This housing carries a wafer chuck's two bearings above its reducer. Datum: the chuck's axis and the gear case's top.

- Gear case: four M5 threads on a 104 circle, at 45 degrees.
- Reducer: 84 across to 7 high, screw heads within 80 to 10 high; its coupling, 54 across, ends 40 up.
- The shaft's lower end is centred by that coupling, so the housing must be free to follow it before it is tightened.
- Bearings 47 x 12, a pair, standing 61 up. The shaft's lock nut, 38 across, sits under them from 49 to 61 up. A cap of 70, with four M4 screws on a 58 circle, clamps them from above with a 2.3 mm spigot.
- A splash cover lies 63.5 up, with a 72 hole; a seal for a 70 mm neck runs above it.
- A servo's side stands 55 from the axis.
- Keys must reach screws at heights 33 and 55 from the front; an M8 x 1 sensor enters at 60 degrees, 35 up.
- 50 N sideways at 145 up; spray above the cover. 40 a year.

Its neck stands in spray and its bearing seat must run true, so the housing is turned from 304 at both ends, and the 47 mm seat is ground.

The seat runs from 61 to 87 mm up: 24 for the bearings and 2 for the cap's spigot. The spigot's other 0.3 mm holds the cap's flange off the neck, so that it still clamps two bearings that are each 0.12 mm narrow. A 41 mm bore leaves the shoulder below, and clears the lock nut by 1.5 mm all round. Neck and bell have 11.5 mm walls, stiff enough to make 50 N at the wafer a small load.

The neck is 70 across, for seal and cap. The bell, 93 across, ends 2.5 mm under the cover.

At the foot the bore is 84.6, which leaves a 4.2 mm wall just above the flange and clears the reducer by 0.3 mm all round, and the 5.5 mm holes leave the M5 screws 0.25. The housing thus floats until the shaft has centred it.

The 116 mm flange is cut flat 48 mm from the axis, 7 mm short of the servo. Ports of 8 and 6 mm admit the keys.

The part in build123d (millimetres):

```python
"""Chuck housing."""

import math
from collections import namedtuple
from build123d import *

UP = (0, 0, 1)
DOWN = (0, 0, -1)
RIGHT = (1, 0, 0)
BACK = (0, 1, 0)
CUT = Mode.SUBTRACT
CLEAR = {3: 3.4, 4: 4.5, 5: 5.5, 6: 6.6, 8: 9, 12: 13.5}  # clearance holes
PITCH = {3: 0.5, 4: 0.7, 5: 0.8, 6: 1, 8: 1.25, 10: 1, 12: 1.75, 16: 2, 20: 1.5}  # M10 and M20 are the fine threads of fittings and glands
RUN_OUT = 3  # pitches of core hole under a blind thread
Bearing = namedtuple("Bearing", "bore outer width ball balls")
CHUCK_BEARING = Bearing(25, 47, 12, 6.4, 15)
CASE_H = 85
CASE_SHOULDER = 48
OUTPUT_Z = CASE_H + 20
HOME_ANGLE = 60
HOME_Z = 120
BELL_PCD = 104
BELL_FLANGE = 8
NECK_D = 70
NECK_Z = 172
SEAL_CAP_PCD = 58
CHUCK_BEARINGS_Z = 146
KEY_Z = OUTPUT_Z + 11
COVER_H = 150


def span(size, middle=0):
    return middle - size / 2, middle + size / 2


def polar(r, angle):
    return r * math.cos(math.radians(angle)), r * math.sin(math.radians(angle))


def circle(pcd, n, z=0, start=0):
    return [(*polar(pcd / 2, start + 360 * k / n), z) for k in range(n)]


def at(point, way=UP):
    """A place whose z axis points along way."""
    return Plane(point, x_dir=UP if way[0] and way[1] else BACK if way[0] else RIGHT, z_dir=way).location


def block(x, y, z, mode=Mode.ADD, r=0, along=Axis.Z):
    """A box between three spans, with the edges along one axis rounded."""
    box = Solid.make_box(*(abs(b - a) for a, b in (x, y, z)), Plane((min(x), min(y), min(z))))
    add(box.fillet(r, box.edges().filter_by(along)) if r else box, mode=mode)


def rods(d, length, points, way=UP, mode=Mode.ADD):
    with Locations(*[at(p, way) for p in points]):
        Cylinder(d / 2, length, align=(Align.CENTER, Align.CENTER, Align.MIN), mode=mode)


def drill(d, depth, points, way=DOWN):
    rods(d, depth, points, way, CUT)


def tap(m, depth, points, way=DOWN):
    """Blind threads, each with its core hole running on."""
    drill(m, depth, points, way)
    drill(round(m - PITCH[m], 1), depth + RUN_OUT * PITCH[m], points, way)


def outline(*points):
    return Face(Wire.make_polygon(points))


def turned(*profile, mode=Mode.ADD):
    """A closed profile of (diameter, height) revolved about z."""
    add(Solid.revolve(outline(*[(d / 2, 0, z) for d, z in profile]), 360, Axis.Z), mode=mode)


def stepped(start, *steps, bore=0, edge=0, mode=Mode.ADD):
    """Rounds on the z axis from start, each (diameter, height where it ends); edge chamfers both ends."""
    heights = [start, *(z for _, z in steps)]
    rim = [p for (d, z), low in zip(steps, heights) for p in ((d, low), (d, z))]
    if edge:
        (d0, z0), (d1, z1) = rim[0], rim[-1]
        rim = [(d0 - 2 * edge, z0), (d0, z0 + edge), *rim[1:-1], (d1, z1 - edge), (d1 - 2 * edge, z1)]
    turned((bore, start), *rim, (bore, heights[-1]), mode=mode)


BELL_D, BELL_TOP = 93, COVER_H - 4
NECK_THREADS = (4, 10, circle(SEAL_CAP_PCD, 4, NECK_Z - CASE_H, 45))
KEY_PORT = (8, 15, [(0, -BELL_D / 2, KEY_Z + 2 - CASE_H)], BACK)  # reaches the set screw
CHUCK_NUT_H = 12
NUT_PORT = (6, 30, [(0, -BELL_D / 2, CHUCK_BEARINGS_Z - CHUCK_NUT_H / 2 - CASE_H)], BACK)  # reaches the lock nut's radial screws
HOME_THREAD = (8, 15, [(*polar(BELL_D / 2, HOME_ANGLE), HOME_Z - CASE_H)], (*polar(-1, HOME_ANGLE), 0))  # M8 x 1

seat, top, ledge = CHUCK_BEARINGS_Z - CASE_H, NECK_Z - CASE_H, BELL_TOP - CASE_H
with BuildPart() as housing:
    stepped(0, (BELL_PCD + 12, BELL_FLANGE), (BELL_D, ledge), (NECK_D, top), edge=0.5)
    stepped(0, (84.6, 12), (70, seat - 8), (41, seat), (CHUCK_BEARING.outer, top), mode=CUT)  # clear of the reducer: the shaft's tail centres it before it is screwed down
    block((CASE_SHOULDER, BELL_PCD), span(BELL_PCD), (0, BELL_FLANGE), CUT)  # clears the servo
    drill(CLEAR[5], BELL_FLANGE, circle(BELL_PCD, 4, BELL_FLANGE, 45))
    tap(*NECK_THREADS)
    drill(*KEY_PORT)
    drill(*NUT_PORT)
    drill(*HOME_THREAD)

result = housing.part
```
